- Closes the cell bay under a toy's foot. It must open only with a tool, and its screw must stay with it.
- Datum: sole's underside z = 0, inward positive; bay's centre x = y = 0.
- Recess in the sole, 1.6 mm deep: 38.4 mm wide, y = -31.7 to 28.7, with an ear of 5.7 mm radius about (0, 32.5) and a bulge of 9 mm radius about (18.2, 0).
- At the -y end the sole's plate is 2 mm thick. Above it are two openings, 10 mm wide, at x = ±9, reaching y = -35 and z = 4.
- Three AAA cells lie along y at 11.4 mm pitch, undersides at z = 2.25. Saddles above hold them; this part holds them up.
- Screw at (0, 32.5): M2.5 x 8, head 5 mm across and 2.1 high, waist 1.8 mm for the first 5.5 mm. Nut from z = 8 to 10. Pocket round the screw: 9 mm across, roof at z = 4.
- A 0.9 m fall throws 35 g of cells against it.
- 200,000 a year.

One screw and two tabs hold the door, so a parent has a single screw to turn. The tabs are 9 mm wide, reach 2.3 mm past the edge and hook over the sole's plate with 0.1 mm to spare. ABS in a two-plate injection mould does this if the parting steps up under the tabs.

The plate fills the 1.6 mm recess with 0.2 mm of play all round. At the ear it rises into a cup, which puts the screw's seat at z = 2.5 and so keeps its head 0.4 mm inside the underside. The cup's floor is 1.5 mm thick and tapped M2.5. The screw's thread is wound through it once; after that the waist turns freely. Undone, the screw leaves the nut after 2.5 mm and can't drop out.

Two cross ribs 0.5 mm high stop 0.15 mm under the cells and keep them in their saddles. Two ribs 44 mm long and 3 mm high run between the cells and stiffen the plate against their blow in a fall.

CAD program (CadQuery, mm):

```python
"""Battery door. Here z = 0 is the table that the foot stands on, 2 mm below the brief's datum, the sole's underside."""

import math
import cadquery as cq

WALL, RIB, DRAFT = 2, 1.1, 0.5
SOLE_TOP = 4
FIELD = SOLE_TOP - WALL  # the underside stands this far above the table
WELL_D, WELL_WALL, WELL_SEAT, WELL_TOP = 5.8, 1.3, 4.5, 6
CELL_PITCH = 11.4
BAY = (34.4, 52.6)
SADDLE_Y = 13
SCOOP_D, SCOOP_X = 14, BAY[0] / 2 + 1  # room for a fingertip beside the outer cell
DOOR_WIDE = 38
DOOR_FRONT = -31.5
DOOR_BACK = 28.5
DOOR_T = 1.6
DOOR_EAR_R = 5.5
DOOR_TAB_X, DOOR_TAB, DOOR_SCREW_Y, DOOR_RIB_HIGH = 9, (9, 2.3, 1.3), 32.5, 0.5
DOOR_SPINE = (44, 3)  # length and height of the ribs between the cells
DOOR_TOP = FIELD + DOOR_T
DOOR_SCREW = (2.5, 8)


def tan(degrees):
    return math.tan(math.radians(degrees))


def level(z):
    return cq.Workplane("XY", origin=(0, 0, z))


def drafted(d, low, high, draft=DRAFT):
    """A round pin that is d across at low and narrows toward high."""
    return (
        cq.Workplane("XZ")
        .polyline([(0, low), (d / 2, low), (d / 2 - abs(high - low) * tan(draft), high), (0, high)])
        .close()
        .revolve(360, (0, 0, 0), (0, 1, 0))
    )


hole = DOOR_SCREW[0]

wide, out, thick = DOOR_TAB
under = SOLE_TOP + 0.1

door = (
    level(FIELD)
    .center(0, (DOOR_FRONT + DOOR_BACK) / 2)
    .rect(DOOR_WIDE, DOOR_BACK - DOOR_FRONT)
    .extrude(DOOR_T)
    .edges("|Z")
    .fillet(2)
)
ear = (
    level(FIELD)
    .center(0, DOOR_SCREW_Y - DOOR_EAR_R / 2)
    .slot2D(3 * DOOR_EAR_R, 2 * DOOR_EAR_R, 90)
    .extrude(DOOR_T)
)
scoop = level(FIELD).center(SCOOP_X, 0).circle((SCOOP_D + DOOR_WIDE - BAY[0]) / 2).extrude(DOOR_T)
door = door.union(ear).union(scoop)

for x in (-DOOR_TAB_X, DOOR_TAB_X):
    tab = (
        cq.Workplane("YZ", origin=(x, DOOR_FRONT, 0))
        .polyline([(0, DOOR_TOP), (1.6, DOOR_TOP), (1.4, under + thick), (-out, under + thick), (-out, under + 0.4), (0.8 - out, under), (0, under)])
        .close()
        .extrude(wide / 2, both=True)
    )
    door = door.union(tab)

# Ribs that keep the cells in their saddles, and two that keep the door from bowing out in a fall
ribs = (
    level(DOOR_TOP)
    .pushPoints([(0, -SADDLE_Y), (0, SADDLE_Y)])
    .rect(BAY[0] - 4, RIB)
    .extrude(DOOR_RIB_HIGH)
)
spines = (
    level(DOOR_TOP)
    .pushPoints([(-CELL_PITCH / 2, 0), (CELL_PITCH / 2, 0)])
    .rect(RIB, DOOR_SPINE[0])
    .extrude(DOOR_SPINE[1], taper=2 * DRAFT)
)
door = door.union(ribs).union(spines)

screw_at = (0, DOOR_SCREW_Y, 0)
door = (
    door.union(drafted(WELL_D + 2 * WELL_WALL, DOOR_TOP, WELL_TOP, 2).translate(screw_at))
    .cut(drafted(WELL_D, FIELD, WELL_SEAT, 2).translate(screw_at))
    .cut(cq.Workplane("XY", origin=screw_at).circle(hole / 2).extrude(WELL_TOP))
)

result = door
```
